Two of these per window robot, 120,000 a year. Each is the backbone of a rubber track. Datum: midway between the axles, on the frame's face toward the belt; x along the track, y away from the glass, z toward the robot's middle.

Axles at x ±27.5 run in bushes 10 across, z -0.5 to 3.5. The belt fills z -19.2 to -2.2; its tread runs at radius 24.5, its tooth tips at 18.9, and its lower run needs backing. The wheels' flanges reach radius 22.5. An outer plate closes the track at z -21.4.

Gears start at z 5.5, on the axle at x 27.5 and on a 3 mm pin at (27.5, 18). Their cover spans x 11 to 44, y -16.4 to 33.2; its screws (2.2 mm) are at (39.1, 28.3), (15.9, 28.3), (15.6, -11.8), with heads at z 22.8.

Chassis bosses for 2.9 mm screws end at y -0.5, at x ±59.5, z -9. The chassis floor lies at y -8.5, open under the belt and the gears.

The track is pressed on with 30 N and pulls 12.5 N. On one of the two, a rope pulls the outer plate outward with 500 N, at (0, 19). The fan's housing rests on top at y 27.5, on two ribs 1.6 mm thick at x -22 and 2. Drips from above.

Everything in the track hangs on one wall, and its bush seats must not creep, so I mould it in PA6 with 30% glass. The wall is 2 mm thick.

A hood of the same thickness at its root goes round the belt with 1 mm of room and keeps drips out of the robot. Between the axles a hollow shoe stands behind the lower run, a few tenths of a millimetre above the tooth tips. It touches only when the belt is pushed in, so it costs no drag on flat glass.

Five bosses run the hood's full depth to the outer plate. Three of them surround the rope's pull and take it along their screws, the lowest with 219 N and the upper two with 141 N each; the upper two run into the hood along their whole length, 5.1 mm wide at the wall and 3.9 mm at the outer plate.

On the gear side are the bush seats, a seat for the 3 mm pin, three screw posts and a low lip that centres the cover. Two feet rest on the chassis. Their holes lie across the draw and take two slides.

The part in FreeCAD (millimetres):

```python
"""Track frame."""

import math
import FreeCAD as App
import Part
from FreeCAD import Vector

DRAFT = 0.7
PILOT = 2.3
CLEAR = 3.2
BOSS = 6
SMALL_PILOT = 1.75
SMALL_BOSS = 4.8
FLOOR_Z = 16
TRACK_Y, AXLE_X, AXLE_Z, BELT_W = 93.1, 27.5, 24.5, 17
FRAME_Y = 82.4
FRAME_T = 2
HOOD_DEPTH = 21.4
HOOD_OUT = 27.5
FRAME_FOOT = FLOOR_Z - AXLE_Z
ARCH = [(AXLE_X + HOOD_OUT, FRAME_FOOT, 0), (AXLE_X + HOOD_OUT, HOOD_OUT, HOOD_OUT),
        (-AXLE_X - HOOD_OUT, HOOD_OUT, HOOD_OUT), (-AXLE_X - HOOD_OUT, FRAME_FOOT, 0)]
SHOE = [(12.4, -18.6, 1), (4.6, -10.5, 8), (3.4, -4.5, 1), (-3.4, -4.5, 1), (-4.6, -10.5, 8), (-12.4, -18.6, 1)]
SIDE_SCREWS, FOOT_X, FOOT_ALONG, FOOT_Z, FOOT_T = [(48.5, 21), (-48.5, 21), (0, 5.5)], 59.5, -9, 24, 3
AXLE_D = 6
INNER_BUSH = (6, 10, 4)
INNER_BUSH_AT = -0.5
SPUR_MODULE = 0.75
PINION_TEETH = 12
GEAR_TEETH = 36
PINION_AT = 5.5
PIN_D = 3
PIN_AT = 1
PIN_Y = SPUR_MODULE * (PINION_TEETH + GEAR_TEETH) / 2
CASE_HALF = 16.5
CASE_LOW = -16.4
CASE_HIGH = 33.2
CASE_END = 22.8
CASE_WALL = 1.6
CASE = [(AXLE_X + CASE_HALF, CASE_LOW, 4.6), (AXLE_X + CASE_HALF, CASE_HIGH, 4.6), (AXLE_X - CASE_HALF, CASE_HIGH, 4.6), (AXLE_X - CASE_HALF, CASE_LOW, 4.6)]
CASE_SCREWS = [(AXLE_X + 11.6, 28.3), (AXLE_X - 11.6, 28.3), (AXLE_X - 11.9, -11.8)]
YOKE_SCREWS = [(11.5, 29.5), (-11.5, 29.5)]
SIDES = (1, -1)


def slope(degrees):
    return math.tan(math.radians(degrees))


def corners(plan):
    """Each corner of a plan: its place and radius, the ways in and on, the way outward and the angle turned."""
    spots = [Vector(x, y, 0) for x, y, _ in plan]
    for k, (_, _, r) in enumerate(plan):
        come, go = (spots[k] - spots[k - 1]).normalize(), (spots[(k + 1) % len(plan)] - spots[k]).normalize()
        yield spots[k], r, come, go, Vector(come.y + go.y, -come.x - go.x, 0).normalize(), math.atan2(come.cross(go).z, come.dot(go))


def grown(plan, grow):
    moved = []
    for at, r, _, _, out, turn in corners(plan):
        spot = at + out * (grow / math.cos(turn / 2))
        moved.append((spot.x, spot.y, max(r + math.copysign(1, turn) * grow, r / 2) if r else 0))
    return moved


def contour(plan, grow=0.0, z=0.0):
    """A plan as a wire with rounded corners at height z, grown outward."""
    rounds = []
    lift = Vector(0, 0, z)
    for at, r, come, go, out, turn in corners(grown(plan, grow)):
        reach = r * math.tan(abs(turn) / 2)
        middle = at - out * math.copysign(r / math.cos(turn / 2) - r, turn)
        rounds.append((at - come * reach + lift, middle + lift, at + go * reach + lift))
    edges = []
    for k, (a, b, c) in enumerate(rounds):
        if plan[k][2]:
            edges.append(Part.Arc(a, b, c).toShape())
        edges.append(Part.LineSegment(c, rounds[(k + 1) % len(plan)][0]).toShape())
    return Part.Wire(edges)


def drafted(plan, z0, z1, grow=0.0, draft=DRAFT):
    """A plan drawn from z0 to z1; it narrows on the way."""
    end = grow - abs(z1 - z0) * slope(draft)
    return Part.makeLoft([contour(plan, grow, z0), contour(plan, end, z1)], True, True)


def oblong(x0, x1, y0, y1, r=0.0):
    return [(x1, y0, r), (x1, y1, r), (x0, y1, r), (x0, y0, r)]


def peg(d, z0, z1, draft=DRAFT):
    """A round boss or core pin, d across at z0, that narrows toward z1."""
    base, way, height = Vector(0, 0, z0), Vector(0, 0, math.copysign(1, z1 - z0)), abs(z1 - z0)
    if not draft:
        return Part.makeCylinder(d / 2, height, base, way)
    return Part.makeCone(d / 2, d / 2 - height * slope(draft), height, base, way)


def pilot(d, z0, z1):
    """The cored hole for a thread-forming screw, d across where the screw grips."""
    return peg(d + 0.06, z0, z1, 0.5)


def placed(shapes, spots):
    """A copy of each shape at each spot."""
    return [shape.translated(Vector(x, y, 0)) for shape in shapes for x, y in spots]


def foot_holes():
    """Hole and spot face of each foot."""
    top = FOOT_Z - AXLE_Z + FOOT_T
    holes = []
    for s in SIDES:
        holes.append(Part.makeCylinder(CLEAR / 2, FOOT_T + 1, Vector(s * FOOT_X, top - FOOT_T - 1, FOOT_ALONG), Vector(0, 1, 0)))
        holes.append(Part.makeCylinder((BOSS + 0.8) / 2, 1, Vector(s * FOOT_X, top, FOOT_ALONG), Vector(0, 1, 0)))
    return holes


def make_track_frame():
    """Wall, hood over the belt and the shoe behind its lower run."""
    foot, shoe_end = FOOT_Z - AXLE_Z, FRAME_Y - TRACK_Y - BELT_W / 2
    wall, *others = [drafted(plan, 0, FRAME_T) for plan in (ARCH, CASE, SHOE)]
    frame = wall.multiFuse(others).removeSplitter()
    hood = drafted(ARCH, 0, -HOOD_DEPTH).cut(drafted([(x, y - 6 * (not r), r) for x, y, r in ARCH], 0, -HOOD_DEPTH, -2, -DRAFT))
    frame = frame.fuse(hood).removeSplitter()
    frame = frame.fuse(drafted(SHOE, 0, shoe_end)).removeSplitter()
    frame = frame.cut(drafted(SHOE, FRAME_T, shoe_end + 1.6, -1.6))

    screws = SIDE_SCREWS + YOKE_SCREWS
    frame = frame.multiFuse(placed([peg(BOSS + 0.5, 0, -HOOD_DEPTH), peg(BOSS + 0.5, 0, FRAME_T)], screws)).removeSplitter()
    frame = frame.cut(placed([pilot(PILOT, -HOOD_DEPTH, 0)], screws))

    for s in SIDES:  # feet
        plan = oblong(*sorted((s * (AXLE_X + HOOD_OUT - 1.2), s * (FOOT_X + 4))), foot - 0.1, foot + FOOT_T + 0.3)
        frame = frame.multiFuse([drafted(plan, 0, FOOT_ALONG - 4.5), drafted(plan, 0, FRAME_T)]).removeSplitter()
    frame = frame.cut(foot_holes())

    rim = drafted(CASE, FRAME_T, FRAME_T + 1.5, -CASE_WALL - 0.1, 3).cut(drafted(CASE, FRAME_T, FRAME_T + 1.5, -CASE_WALL - 1.3, -1))  # pilot for the gear case
    frame = frame.fuse(rim).removeSplitter()
    frame = frame.multiFuse(placed([peg(SMALL_BOSS - 0.3, CASE_END - CASE_WALL, FRAME_T, -0.5)], CASE_SCREWS)).removeSplitter()
    frame = frame.cut(placed([pilot(SMALL_PILOT, CASE_END - CASE_WALL, FRAME_T + 2)], CASE_SCREWS))

    axles = [(-AXLE_X, 0), (AXLE_X, 0)]  # each bush lies between its seat's floor and the wheel
    frame = frame.multiFuse(placed([peg(INNER_BUSH[1] + 4, FRAME_T, PINION_AT - 0.3)], axles)).removeSplitter()
    frame = frame.cut(placed([peg(INNER_BUSH[1] - 0.06, 0, INNER_BUSH_AT + INNER_BUSH[2], 0), peg(INNER_BUSH[1] + 0.8, 0, 1, 45)], axles))
    frame = frame.cut(peg(AXLE_D + 1, 0, PINION_AT, 0).translated(Vector(AXLE_X, 0, 0)))

    pin = Vector(AXLE_X, PIN_Y, 0)
    frame = frame.fuse(peg(PIN_D + 3.6, FRAME_T, PINION_AT - 0.3).translated(pin)).removeSplitter()
    frame = frame.cut(peg(PIN_D - 0.03, PINION_AT, PIN_AT, 0).translated(pin))
    return frame.removeSplitter()


result = make_track_frame()
Part.show(result)
```
